In a miniature push-rod actuator, two thrust ball bearings hold the turning screw in a steel housing. This part closes the housing behind the rear bearing. Positions run forward from the housing's rear end face.

- Housing bore: tapped M7.5 × 0.5, 3.45 mm deep.
- Rear bearing: its stationary ring is 6 mm across and 0.9 mm thick, with its back at 1.9 mm. Centre it, and allow adjustment until both bearings run without play. The bearing parts ahead of that ring turn.
- Screw: a steel journal of 2.97 mm passes through at 1,680 rpm in grease. This part is its only radial bearing.
- A turning hub, 4 mm across, starts at 0.8 mm and runs rearward into a 7.2 mm disc that begins 0.2 mm behind the housing.
- Load: 160 N, pushing rearward.
- Tools reach it only from the rear.
- 3,000 a year.

The part is a nut, a bearing seat and a plain bearing at once. The journal slides at π × 3 × 28 = 264 mm/s in grease, so I turn the ring from phosphor bronze and need no separate bush. Thread, seat and journal bore are cut in one chucking, which keeps them on one axis.

The ring is 2.7 mm long and ends flush with the housing. Its front pocket, 6 mm across and 0.8 deep, leaves 0.1 mm of the bearing's ring standing out, clear of the turning parts. The journal bore is 3.0 mm, with 0.03 mm of play over 0.8 mm of length. Behind it, a 4.4 mm recess clears the hub by 0.2 mm all round and 0.3 mm endways.

A slot across the rear face, 1 mm wide and 0.6 deep, takes a forked key for the adjustment. High-strength thread locker, put on the thread beforehand and kept off the bearing and the journal, then holds the setting. Without it the screw's drag could turn the ring, and 0.2 / 0.5 = 0.4 of a turn back gives the bearings 0.2 mm of play: under load the screw then shifts rearward with its hub and disc, and without load the ring can rub on the disc. At 160 N the shear stress in the thread is about 160 / (π × 7.2 × 2.4 × 0.5) = 6 MPa.

The part in build123d (millimetres):

```python
"""Lock ring. Its front face is at z = 0 and z runs rearward; the housing's rear end face is at z = 2.7."""

import math
from build123d import *

BODY_D = 10
TUBE_L = 26.3
GUIDE_FLANGE_L = 0.7
RING_L = 13
STROKE = 15
OVERRUN = 0.2  # between the end of the stroke and the front stop
LEAD_IN = 0.3
WALL_L = 3.3
BUSH_FLANGE_L = 0.6
LUG_L = 2.6
NUT_HEEL_L = 1.3
SCREW_COLLAR_L = 0.8
THRUST_BORE = 3
THRUST_D = 6
THRUST_L = 2.8
WEB_L = 0.8
THRUST_SEAT_L = 0.8
LOCK_RING_D, JOURNAL_L, KEY_SLOT_W, KEY_SLOT_L = 7.5, 0.8, 1, 0.6
HUB_D = 4
HUB_GAP = 0.2
PLANET_L = 2
GEAR_GAP = 0.05
CARRIER_L = 1
WASHER_T = 0.2
GEAR_SPIGOT_L = 1
RING_AT = TUBE_L + GUIDE_FLANGE_L
LUG_AT = WALL_L + BUSH_FLANGE_L + OVERRUN + STROKE
WEB_AT = LUG_AT + LUG_L + NUT_HEEL_L
THRUST_AT = WEB_AT + WEB_L
SCREW_COLLAR_AT = THRUST_AT + THRUST_L
THRUST_END = SCREW_COLLAR_AT + SCREW_COLLAR_L + THRUST_L
LOCK_AT = THRUST_END - THRUST_SEAT_L
FRONT_BELL_AT = RING_AT + RING_L - GEAR_SPIGOT_L
STAGE_L = CARRIER_L + PLANET_L + WASHER_T + 3 * GEAR_GAP
FIRST_CARRIER_AT = FRONT_BELL_AT - STAGE_L
OUTPUT_CARRIER_AT = FIRST_CARRIER_AT - STAGE_L
GUIDE_END = OUTPUT_CARRIER_AT - HUB_GAP
LOCK_RING_L = GUIDE_END - LOCK_AT
LOCK_RING_OUTSIDE = [(LOCK_RING_D, LOCK_RING_L, LEAD_IN, 0)]
LOCK_RING_INSIDE = [(THRUST_D, THRUST_SEAT_L, 0.15, 0), (THRUST_BORE, JOURNAL_L, 0.1, 0), (HUB_D + 2 * HUB_GAP, LOCK_RING_L - THRUST_SEAT_L - JOURNAL_L, 0, 0)]


def contour(steps, bore=False):
    """The corners (diameter, z) along a table of steps. A chamfer narrows a shaft and widens a bore."""
    corners, z, way = [], 0, 2 if bore else -2
    for d, length, front, rear in steps:
        corners += [(d + way * front, z), (d, z + front)] if front else [(d, z)]
        z += length
        corners += [(d, z - rear), (d + way * rear, z)] if rear else [(d, z)]
    return [b for a, b in zip([None] + corners, corners) if not a or math.dist(a, b) > 1e-6]


def half_section(outside, inside=()):
    """What is revolved about z to give a turned piece."""
    outer = contour(outside)
    inner = contour(inside, bore=True) or [(0, 0), (0, outer[-1][1])]
    with BuildSketch(Plane.XZ) as section:
        with BuildLine():
            Polyline(*[(d / 2, z) for d, z in outer + inner[::-1]], close=True)
        make_face()
    return section.sketch


with BuildPart() as ring:
    revolve(half_section(LOCK_RING_OUTSIDE, LOCK_RING_INSIDE), Axis.Z)
    # The slot takes a forked key.
    with BuildSketch(Plane.XY.offset(LOCK_RING_L)):
        Rectangle(BODY_D, KEY_SLOT_W)
    extrude(amount=-KEY_SLOT_L, mode=Mode.SUBTRACT)

result = ring.part
```
